Parked off the tractor, the loader stands on two legs, each propped by a brace. We need the lug that holds the brace's upper end to the underside of the arm. A pair of lugs takes each brace, one on either side.

The brace is 31.75 mm wide and turns on a 16 mm clevis pin, whose centre is 52 mm below the arm's underside. The brace's end reaches 28 mm round the pin as it folds. The underside there is only 4.76 mm sheet.

With the loader's whole weight on its legs, a brace pushes with 28 kN, half to each lug. The push goes towards the arm and up along it, at 45° to the underside. Four lugs per loader make 800 a year.

A push at 45° from a pin 52 mm off the arm meets the underside about 52 mm further up. A lug with its foot centred under the pin would therefore bend the thin sheet.

So the foot is 195 mm long and lopsided: 150 mm up the arm from the pin and 45 mm down it. Its centre is then 52.5 mm up, in line with the push, and the weld is loaded evenly.

The lug is a flat triangle with a 20 mm radius round the pin, laser-cut from 6.35 mm S355. Bearing under the pin is 14,000 / (16 × 6.35) = 138 MPa. The hole is 16.5 mm, which lets the pin go in by hand after painting. With no bends or handed features, one part serves both sides.

The model, in OpenSCAD:

```openscad
// Brace lug, drawn upside down: the pin's centre is the origin, the arm's underside is at y = -52, and -x runs up the arm.

$fn = 96;

LIGHT = 6.35;
CLEAR = [[8, 9], [10, 11], [12, 13.5], [16, 16.5]];  // holes for screws and clevis pins
LUG_H = 52;
ORIGIN = [0, 0];

up = 150;
down = 45;
radius = 20;

linear_extrude(height = LIGHT, center = true)
    difference() {
        // straight flanks touch the round end
        hull() {
            polygon([[-up, -LUG_H], [down, -LUG_H], ORIGIN]);
            translate(ORIGIN) circle(r = radius);
        }
        translate(ORIGIN) circle(d = lookup(16, CLEAR));
    }
```
